Needed: 20 cross beams a year for the rocking rear axle of a survey rover. Origin: the middle of the wheel axis, x across, y to the rear, z up.

1. It rocks 15° each way on a fixed 16 mm pin along y, at x = 0, z = 40. Two flanged bushes, 18 mm outside and 12 mm long with 1 mm flanges, have their outer flange faces at y = 35 and 59.
2. Two fixed 6 mm pins at x = ±22, z = 40 reach back to y = 45 and must end the rocking. Rubber rings on them, 10 mm across, lie between y = 36.5 and 41.5 and should cushion the end by 0.5 mm of squeeze.
3. Wheel plates bolt on at x = ±84, with M4 screws at (y, z) = (41.5, 54), (41.5, 26) and (52.5, 26).
4. A 2 mm rear cover and a bracket need M3 threads at x = ±77, z = 33 and 53.
5. A 2.8 mm lead enters at each end near y = 54, z = 42 and runs to the pin's rear end.
6. Load: 300 N fore or aft on one wheel's axis, 133.5 mm out.

The bush flanges fix a thickness of 22 mm at the pivot, and I keep it for the whole length. The beam is a 168 x 22 x 40 mm bar of 6061, milled from front and rear, with the end threads made in a jig.

One 18 mm bore takes both bushes, so they line up. The stops are curved slots round the pivot. The outer step, 12 mm wide and 6 mm deep, meets the rubber rings at 13.7°. The inner one, 7 mm wide and 10 mm deep, meets the pins at 15°. Both are cut from the same side, so they keep their relation.

Pockets from the rear leave 2.5 mm walls and a 2.5 mm front web. At x = 31 the load bends this channel with 300 N x 102.5 mm = 30.8 N m, about 52 MPa. Twist comes on top, because the wheel axis lies below the beam. The first one should therefore be proof-loaded. Short channels at the ends let the leads into the pockets.

CAD program (CadQuery, mm):

```python
"""Rear beam."""

import math
import cadquery as cq

BRIDGE_HALF = 92  # to the outer face of a drop plate
ROCK = 15  # each way
PITCH = {2.5: 0.45, 3: 0.5, 4: 0.7, 5: 0.8}  # ISO metric coarse
THREAD_DEPTH = {3: 7, 4: 9.5}  # blind threads
LEAD_IN = 0.5
PLATE_T = 8
BEAM_HALF = BRIDGE_HALF - PLATE_T
BEAM_TOP = 60
BEAM_WEB = 2.5  # left round the pockets
CHANNEL_Z = 42  # lead channel in the beams
CHANNEL_W = 8
REAR_BEAM_SCREWS = [(41.5, 54), (41.5, 26), (52.5, 26)]
DOWEL_D = 6
PIVOT_Z = 40
REAR_BEAM_Y = (36, 58)
REAR_BEAM_H = 40
BUSH = (16, 18, 12, 24, 1)  # bore, outside, length, flange diameter and thickness
STOP_R = 22
STOP_SLOT = (7, 10)  # the pins meet its ends at full rock: width, depth
STOP_PAD = (10, 5)  # diameter, length
PAD_SLOT = (12, 6)  # width, depth
PAD_SQUEEZE = 0.5  # at full rock
COVER_SCREWS = [(s * 77, z) for s in (-1, 1) for z in (33, 53)]  # the pair at x = -77 holds the bracket


def tapped(plane, points, d):
    """Blind threads along the plane's normal, with the tap drill's run-out under them."""
    depth = THREAD_DEPTH[d]
    thread = plane.pushPoints(points).circle(d / 2).extrude(depth)
    drill = plane.pushPoints(points).circle((d - PITCH[d]) / 2).extrude(depth + 2 * PITCH[d])
    return thread.union(drill)


def across(y):
    """The plane with x across and z up at y; it looks forward."""
    return cq.Workplane("XZ", origin=(0, y, 0))


def arc_slot(plane, swing, width):
    """A round-ended slot about the pivot, swing degrees each side of +x."""

    def at(radius, angle):
        a = math.radians(angle)
        return (radius * math.cos(a), PIVOT_Z + radius * math.sin(a))

    inner, outer = STOP_R - width / 2, STOP_R + width / 2
    return (
        plane.moveTo(*at(outer, -swing))
        .threePointArc(at(outer, 0), at(outer, swing))
        .tangentArcPoint(at(inner, swing), relative=False)
        .threePointArc(at(inner, 0), at(inner, -swing))
        .tangentArcPoint(at(outer, -swing), relative=False)
        .close()
    )


front, rear = REAR_BEAM_Y
low = BEAM_TOP - REAR_BEAM_H
middle_z = (low + BEAM_TOP) / 2

beam = across(rear).center(0, middle_z).rect(2 * BEAM_HALF, REAR_BEAM_H).extrude(rear - front)
bore = across(rear).center(0, PIVOT_Z).circle(BUSH[1] / 2).extrude(rear - front)
beam = beam.cut(bore).edges("%CIRCLE").chamfer(LEAD_IN)

for (width, depth), d in ((PAD_SLOT, STOP_PAD[0] - 2 * PAD_SQUEEZE), (STOP_SLOT, DOWEL_D)):  # the pads cushion the last degree, and the pins end it
    swing = ROCK - 2 * math.degrees(math.asin((width - d) / 4 / STOP_R))
    slot = arc_slot(across(front), swing, width).extrude(-depth)
    beam = beam.cut(slot).cut(slot.mirror("YZ"))

for s in (-1, 1):
    for x0, x1, depth in (
        (31, 70, rear - front - BEAM_WEB),
        (15, 45, rear - front - STOP_SLOT[1] - BEAM_WEB),
    ):
        pocket = (
            across(rear)
            .center(s * (x0 + x1) / 2, middle_z)
            .rect(x1 - x0, REAR_BEAM_H - 2 * BEAM_WEB)
            .extrude(depth)
            .edges("|Y")
            .fillet(5.5)
        )
        beam = beam.cut(pocket)
    channel = (
        across(rear)
        .center(s * (60 + BEAM_HALF) / 2, CHANNEL_Z)
        .rect(BEAM_HALF - 60, CHANNEL_W)
        .extrude(CHANNEL_W)
    )
    beam = beam.cut(channel)

end_screws = tapped(cq.Workplane("YZ", origin=(-BEAM_HALF, 0, 0)), REAR_BEAM_SCREWS, 4)
beam = beam.cut(end_screws).cut(end_screws.mirror("YZ"))
beam = beam.cut(tapped(across(rear), COVER_SCREWS, 3))

result = beam
```
